Background: a robot motor drives its reducer through a pinion on the shaft's end. The pinion must come off for a new oil seal.

Lengths are from the shaft's end face, forward positive.
- Teeth: 24, module 1.75, 18° left-handed, 20° pressure angle, backlash up to 0.2 mm.
- Wheel: 20 mm wide, from +16 to +36.
- Shaft: 35 mm outside, 52 mm over a pressed ring from -18 to -25; bore 22 JS6, 42 mm deep, with an M6 thread in its floor.
- The bearing's journal begins at -25 and must not swell.
- Peak torque 80 N m, in both directions. The teeth then take 3.9 kN across the shaft and 1.2 kN along it.
- Speed up to 4,000 rpm, in oil.
- Repair shops have an 800 bar oil pump.
- We have no gear grinder.
- 2,000 a year.

Hard flanks on a tough core call for 16MnCr5: turned, hobbed, case-hardened, and ground only on the shank. The flanks stay as hobbed, so the teeth are thinned for 0.15 mm of backlash.

The shank is 22.05 mm, 0.05 mm tight, and only down to -24, short of the journal. At the least tightness it carries about 210 N m. Behind that a 21.98 mm length guides it in. Bending peaks in the relief under the shoulder: at most 132 N m, or 142 MPa on 21.2 mm with a 6.6 mm hole.

The 39 mm neck lies under the teeth's 39.8 mm root, so the hob runs out freely. Full-height teeth run from +16 to +37.

A press pushes the pinion home with up to 30 kN, while the shaft itself is backed, so that its bearing takes none of this. An M6 screw, which pulls 18 kN at most even in grade 12.9, then keeps it there. The 11 mm counterbore for its head is also the core of an M12 x 1 thread for the pump. At 800 bar the oil pushes with 30 kN; friction is 19 to 30 kN, to be tested.

The part in FreeCAD (millimetres):

```python
"""Pinion."""

import math
import FreeCAD as App
import Part
from FreeCAD import Vector

LEAD_IN = 0.5
UNDERCUT_R, UNDERCUT_DEPTH = 1, 0.4  # grinding reliefs
CLEARANCE = {4: 4.5, 5: 5.5, 6: 6.6, 8: 9}
SLIP = 0.02
PINION_TEETH, PINION_MODULE, PINION_HELIX, PRESSURE_ANGLE, BACKLASH = 24, 1.75, -18, 20, 0.15  # left-handed
NECK_D, NECK_L, PINION_W, PINION_RUN_IN = 39, 11, 27, 5
PINION_BOSS_D, PINION_BOSS_H = 26, 2
PUMP_THREAD, PUMP_PITCH, PUMP_THREAD_L = 12, 1, 14  # in its mouth: with the screw out, oil pumped in here at up to 800 bar drives the pinion off, for a new seal or bearing
SHANK_D, SHANK_L, SHANK_TIGHT, SHANK_BAND = 22, 40, 0.05, 24
PINION_SCREW = 6
PINION_SCREW_SEAT = 16
PINION_COUNTERBORE = PUMP_THREAD - PUMP_PITCH  # the fine thread's core is the counterbore of DIN 974-1 for the screw's head
PINION_TIP_D = PINION_MODULE * (PINION_TEETH / math.cos(math.radians(PINION_HELIX)) + 2)
PINION_END = NECK_L + PINION_W + PINION_BOSS_H
Z = Vector(0, 0, 1)


def tan(degrees):
    return math.tan(math.radians(degrees))


def polar(radius, degrees):
    return Vector(radius * math.cos(math.radians(degrees)), radius * math.sin(math.radians(degrees)), 0)


def half_section(points):
    """What is revolved about z, from (diameter, z) corners."""
    corners = [Vector(d / 2, 0, z) for d, z in points]
    return Part.Face(Part.makePolygon(corners + corners[:1]))


def undercut(d, shoulder, way):
    """The round grinding relief on a seat of diameter d that runs from its shoulder along way (1 or -1): root diameter and middle."""
    return d - 2 * UNDERCUT_DEPTH, shoulder + way * UNDERCUT_R


def tooth_gap(module, teeth, helix, root, tip, play):
    """The room between two involute teeth, about +x, from radius root to radius tip."""
    pitch = module * teeth / math.cos(math.radians(helix)) / 2
    pressure = math.atan(tan(PRESSURE_ANGLE) / math.cos(math.radians(helix)))
    base = pitch * math.cos(pressure)

    def flank(radius, side):
        roll = math.acos(min(base / radius, 1))
        half = math.pi / (2 * teeth) + play / (2 * pitch) - (math.tan(pressure) - pressure) + (math.tan(roll) - roll)
        return polar(radius, side * math.degrees(half))

    start = max(root, base)
    outside = Vector(tip + module, 0, 0)
    edges = [
        Part.Arc(flank(start, 1), flank(pitch, 1), flank(tip, 1)).toShape(),
        Part.makeLine(flank(tip, 1), outside),
        Part.makeLine(outside, flank(tip, -1)),
        Part.Arc(flank(tip, -1), flank(pitch, -1), flank(start, -1)).toShape(),
    ]
    if root < base:
        edges.append(Part.makeLine(flank(base, -1), flank(root, -1)))
    edges.append(Part.Arc(flank(root, -1), Vector(root, 0, 0), flank(root, 1)).toShape())
    if root < base:
        edges.append(Part.makeLine(flank(root, 1), flank(base, 1)))
    return Part.Wire(edges)


def twisted(profile, height, angle):
    """A closed profile extruded along z while it turns about z by angle."""
    helix = Part.makeHelix(360 / abs(angle) * height, height, 1, 0, angle < 0)
    pipe = Part.BRepOffsetAPI.MakePipeShell(Part.Wire(Part.makeLine(Vector(0, 0, 0), Vector(0, 0, height))))
    pipe.setAuxiliarySpine(Part.Wire(helix.Edges), True, 0)
    pipe.add(profile)
    pipe.build()
    pipe.makeSolid()
    return pipe.shape()


SHANK_FIT_D, SHANK_GUIDE_D, TEETH_END = SHANK_D + SHANK_TIGHT, SHANK_D - SLIP, NECK_L + PINION_W
SHANK_RELIEF, BAND_RELIEF = undercut(SHANK_D, 0, -1), undercut(SHANK_D, -SHANK_BAND, -1)  # the second leads the tight band in
PINION_HEAD = [(PINION_BOSS_D - 2 * LEAD_IN, PINION_END), (PINION_BOSS_D, PINION_END - LEAD_IN), (PINION_BOSS_D, TEETH_END), (PINION_TIP_D - 2, TEETH_END), (PINION_TIP_D, TEETH_END - 1)]
PINION_TAIL = [(SHANK_GUIDE_D - 1, -SHANK_L), (SHANK_GUIDE_D, 2 - SHANK_L), (SHANK_GUIDE_D, BAND_RELIEF[1]), (SHANK_FIT_D, BAND_RELIEF[1]), (SHANK_FIT_D, 0),
               (NECK_D - 2, 0), (NECK_D, 1), (NECK_D, NECK_L), (PINION_TIP_D, NECK_L + PINION_RUN_IN)]

pitch = PINION_TIP_D / 2 - PINION_MODULE
twist = math.degrees(PINION_W * tan(PINION_HELIX) / pitch)
gap = tooth_gap(PINION_MODULE, PINION_TEETH, PINION_HELIX, pitch - 1.25 * PINION_MODULE, PINION_TIP_D / 2 + 0.2, BACKLASH)

pinion = half_section([(0, -SHANK_L), *PINION_TAIL, *PINION_HEAD[::-1], (0, PINION_END)]).revolve(Vector(0, 0, 0), Z, 360)
for root, middle in (SHANK_RELIEF, BAND_RELIEF):
    pinion = pinion.cut(Part.makeTorus(root / 2 + UNDERCUT_R, UNDERCUT_R, Vector(0, 0, middle)))
pinion = pinion.removeSplitter()

cutter = twisted(gap, PINION_W, twist).translated(Vector(0, 0, NECK_L))
pinion = pinion.cut([cutter.rotated(Vector(0, 0, 0), Z, i * 360 / PINION_TEETH) for i in range(PINION_TEETH)])

for diameter, bottom in (
    (CLEARANCE[PINION_SCREW], -SHANK_L),
    (PINION_COUNTERBORE, PINION_SCREW_SEAT),
    (PUMP_THREAD, PINION_END - PUMP_THREAD_L),
):
    pinion = pinion.cut(Part.makeCylinder(diameter / 2, PINION_END - bottom, Vector(0, 0, bottom)))

result = pinion
Part.show(result)
```
